This ring forms the side of the oil boiler in a diffusion pump, 300 a year. Heights count from the oil floor.

- Above: body edge at +44 mm, 150 mm inside, 153 mm outside, stainless 304.
- Floor plate: 147.8 mm across, 8 mm thick, top face at 0 with a 1 mm bevel. It enters from below, and air pushes it up with 1.7 kN, which its weld should not carry.
- Jet base: 145.4 mm across up to +31 mm, lowered from above. Returning oil seals a gap of 0.8 mm round it.
- A 4 mm pin at +4 mm, on the left, keys the jet base.
- Two 15.9 mm pipe stubs at the front, at +6 and +31 mm, carry a filler tube 120 mm from the pump's axis. Its plugs are tightened to 8.5 N·m.
- A 6 mm cooling tube lies round the 153 mm outside, centred at −12 mm.
- Vacuum inside, 1 bar outside, oil near 240 °C.

Two fits decide this part: the oil gap round the jet base and the seat of the floor plate. Rolled sheet alone is not round enough for either, so I roll and seam-weld 304 and then bore it.

The bore is 147 mm, which leaves 0.8 mm round the jet base. Over the top 4 mm it opens to 150 mm. That leads the jet base in and meets the body without a step.

From below, a 148 mm seat ends in a shoulder 0.5 mm wide. The plate's bevel bears on the shoulder's edge. The lower stub's hole reaches down to −2 mm and takes 9 mm out of that edge. The rest carries the air load, 1,700 N / (π × 147 mm − 9 mm) = 3.8 N per mm, into the wall and spares the weld. Across the gap the plate is welded to the end of the stub, which must stop at the 148 mm seat to let the plate in.

The wall is 3 mm thick because the filler tube hangs on it; 2.5 mm remains at the seat. Two 16 mm holes take the stubs and a 4.1 mm hole takes the pin. The ring is 60 mm high and ends 1 mm below the cooling tube, which so has wall behind its full width.

The part in OpenSCAD (millimetres):

```openscad
// Boiler wall, built with its foot at z = 0, which is 16 mm below the oil floor.
// The heights named below count from a level 66 mm under that floor.

$fn = 360;

BORE = 150;
SLIP = 0.1;
WALL = 1.5;
R_IN = BORE / 2;
R_OUT = BORE / 2 + WALL;
BOILER_TOP = 110;
WALL_FOOT = 50;
BOILER_WALL = 3;  // thicker than the casing, since the fill tube hangs on it
BOILER_R = R_OUT - BOILER_WALL;
BOILER_LEAD = 4;  // taper at its top, which leads the jet base in
FLOOR_Z = 66;
PLATE_SEAT_R = 74;
PLATE_BEVEL = 1;  // the plate's weld bevel lies against a shoulder bored in the wall
PLATE_R = PLATE_SEAT_R - SLIP;
SHOULDER_Z = FLOOR_Z - PLATE_BEVEL + PLATE_R - BOILER_R;
PIN_D = 4;
PIN_Z = 70;
STUB_HEIGHTS = [72, 97];
STUB_D = 16;
eps = 0.01;

// A hole through the wall at that bearing, bored inward from its outside.
module radial_hole(turn, z, d) {
    depth = 2 * BOILER_WALL;
    rotate([0, 0, turn])
        translate([R_OUT - depth, 0, z])
            rotate([0, 90, 0])
                cylinder(d = d, h = depth + eps);
}

high = BOILER_TOP - WALL_FOOT;

difference() {
    rotate_extrude()
        polygon([
            [BOILER_R, 0],
            [R_OUT, 0],
            [R_OUT, high],
            [R_IN, high],
            [BOILER_R, high - BOILER_LEAD]
        ]);
    translate([0, 0, -eps])
        cylinder(r = PLATE_SEAT_R, h = SHOULDER_Z - WALL_FOOT + eps);
    for (z = STUB_HEIGHTS)
        radial_hole(-90, z - WALL_FOOT, STUB_D);
    radial_hole(180, PIN_Z - WALL_FOOT, PIN_D + SLIP);
}
```
